Under the nose of a drone, a pair of these carries a plate for a lamp or loudspeaker of up to 1 kg. Each is gripped by four clamps, 10 mm wide with 12 mm round bores: two fixed to the body, with their middles at 0 and 164 mm, and two on the plate at 228 and 273 mm, all measured forwards from the rear one. In a hard climb the accessory weighs 25 N, shared by the two; they work in rain and ash, and 200 are needed a year.

The front end hangs out beyond the second body clamp. At worst the whole share of 12.5 N acts at the foremost clamp, 104 mm from the nearest support: 1.3 N m.

The clamps ask for a round 12 mm section, and a tube gives that with little mass. With a 1 mm wall its section modulus is 88 mm³, so the stress is 1,300 / 88 = 15 MPa. 7075-T6 has ample strength in hand against the pinch of the clamps as well.

No holes are needed, because the clamps hold by friction. The plate can slide to suit its accessory. The piece is simply sawn from tube to 291 mm, deburred at both ends, so that it enters the clamps and cuts no fingers, and anodised. That length reaches 5 mm past the rear clamp and 3 mm past the front one, so every clamp grips over its full width.

The part in build123d (millimetres):

```python
"""Rail. Its z runs backwards from the front end, so the middle of the rear clamp is at z = 281. RAIL_ENDS are counted backwards from the drone's middle."""

from build123d import *

RAIL_D = 12
RAIL_WALL = 1
RAIL_ENDS = (-243, 48)


def turned(profile, mode=Mode.ADD):
    """Revolves an outline of (radius, z) about Z."""
    with BuildSketch(Plane.XZ) as section:
        Polygon(*profile, align=None)
    revolve(section.sketch, Axis.Z, mode=mode)


def tube(d, wall, length):
    turned([(d / 2 - wall, 0), (d / 2, 0), (d / 2, length), (d / 2 - wall, length)])


bore = RAIL_D - 2 * RAIL_WALL
d = RAIL_D
length = RAIL_ENDS[1] - RAIL_ENDS[0]
edge = 0

with BuildPart() as ring:
    tube(d, (d - bore) / 2, length)
    if edge:
        chamfer(ring.edges().filter_by(GeomType.CIRCLE), edge)

result = ring.part
```
